At one end of a pool robot, a driven roller needs a gripping, sweeping surface on its left part. A dealer must be able to change it with the roller in place.

- Roller tube: 60 mm outside, wall 3.3 mm. 73 mm of its length are free, between a foam sleeve and an end flange.
- The floor lies 46 mm from the axis.
- Two 5 mm holes in the tube take push rivets of 6 mm grip. They lie 12 mm and 47 mm from the foam sleeve, and 23° apart; seen from the roller's outer end, the farther one is anticlockwise of the nearer.
- Torque on the surface: 2.3 N m at most, at 32 rpm, both ways.
- Chlorinated water, sunlight, rough tiles.
- 20,000 a year.

Nothing closed can go onto a tube whose ends are captive, so this is an open mat, 68 mm long, that wraps round and is buttoned at both ends of the wrap. EPDM stands chlorine and sun. It is pressed already curled, with a 58.7 mm bore, so that the buttons hold it stretched by 2% on the tube. The mat is 3.15 mm thick, and the rivets pinch it to about 2.7 mm.

The mat can pull on a rivet but hardly push. If its grip on the tube is ignored, 2.3 N m therefore puts up to 77 N on one rivet, or 5.7 MPa on the pinched rubber. Only 2.6 mm of rubber lies between the farther hole and the mat's end, so whether it tears there is still open: pull a strip of 3 mm EPDM sheet, holed in the same way, with 77 N before the mould is cut.

Fins 2.4 mm thick at the root and 1 mm at the tip reach about 46 mm from the axis. They stand in two rows at 20° pitch, staggered by half a pitch and slanted by 18°. Each touches the floor over about 13° of turn, so away from the seam one fin lands before the last has left. No fin crosses the seam.

The model, in build123d:

```python
"""Left fin sleeve, as moulded. Z is the roller's axis and points to its outer end; z = 0 is the mat's inner end, 5 mm from the foam sleeve."""

import functools
import math
from build123d import *

ROLLER_R = 46
TUBE_HALF = 141
HUB_FLANGE = 2.3
JOINT_GAP = 0.4
JOINT_HALF = HUB_FLANGE + JOINT_GAP / 2
FOAM_HALF = 68
SLEEVE_R, SLEEVE_BORE = 32.5, 58.7
FIN_X = FOAM_HALF + 2 * JOINT_HALF
FINS = 18
FIN_SLANT = 18
FIN_SEAM, FIN_BUTTONS, BUTTON_D = 120, [(12, 7), (-11, 42)], 5  # each button's angle from the seam, and its place along the mat


def turned(*points):
    """A body of revolution about Z through points (r, z)."""
    return Solid.revolve(Face(Wire.make_polygon([(r, 0, z) for r, z in points])), 360, Axis.Z)


def rod(d, z0, z1):
    return turned((0, z0), (d / 2, z0), (d / 2, z1), (0, z1))


def brick(x0, x1, y0, y1, z0, z1):
    return Solid.make_box(abs(x1 - x0), abs(y1 - y0), abs(z1 - z0), Plane((min(x0, x1), min(y0, y1), min(z0, z1))))


def ruled(*wires):
    return Solid.make_loft(wires, ruled=True)


def along_x(side, x=0, y=0, z=0, turn=0):
    """Places a piece with its own Z pointing outward on that side, and its own Y turned up from +y by turn."""
    return Pos(side * x, y, z) * Rot(turn, 0, 0) * Rot(0, side * 90, 0)


def button_places(side):
    """On the outside of that side's fin mat, with Z pointing out."""
    return [Rot(0, 0, 90 + side * (FIN_SEAM + angle - 90)) * along_x(1, SLEEVE_R, 0, z) for angle, z in FIN_BUTTONS]


def sleeve_core(r, bore, length):
    with BuildPart() as core:
        with BuildSketch():
            Circle(r)
            Circle(bore / 2, mode=Mode.SUBTRACT)
        extrude(amount=length)
    return core.part


@functools.cache
def make_fin_sleeve_right():
    # An open mat with a button in each end, which unwraps from the tube in place. It is moulded curled, as it sits
    length = TUBE_HALF - FIN_X
    span = length / 2 / math.cos(math.radians(FIN_SLANT)) - 1.2
    blade = lambda x, half: Wire.make_polygon([(x, -half, -span / 2), (x, half, -span / 2), (x, half, span / 2), (x, -half, span / 2)])
    fin = Rot(FIN_SLANT, 0, 0) * ruled(blade(SLEEVE_R - 1.5, 1.2), blade(ROLLER_R - 0.35, 0.5))
    with BuildPart() as sleeve:
        add(sleeve_core(SLEEVE_R, SLEEVE_BORE, length))
        for row in range(2):  # no fin crosses the seam
            add([Pos(0, 0, (row + 0.5) * length / 2) * Rot(0, 0, FIN_SEAM + (k + row / 2) * 360 / FINS) * fin for k in range(1, FINS - row)])
        add(Rot(0, 0, FIN_SEAM) * brick(0, ROLLER_R, -0.8, 0.8, -1, length + 1), mode=Mode.SUBTRACT)
        add([place * rod(BUTTON_D, -6, 1) for place in button_places(1)], mode=Mode.SUBTRACT)
    return sleeve.part


result = mirror(make_fin_sleeve_right(), Plane.YZ)
```
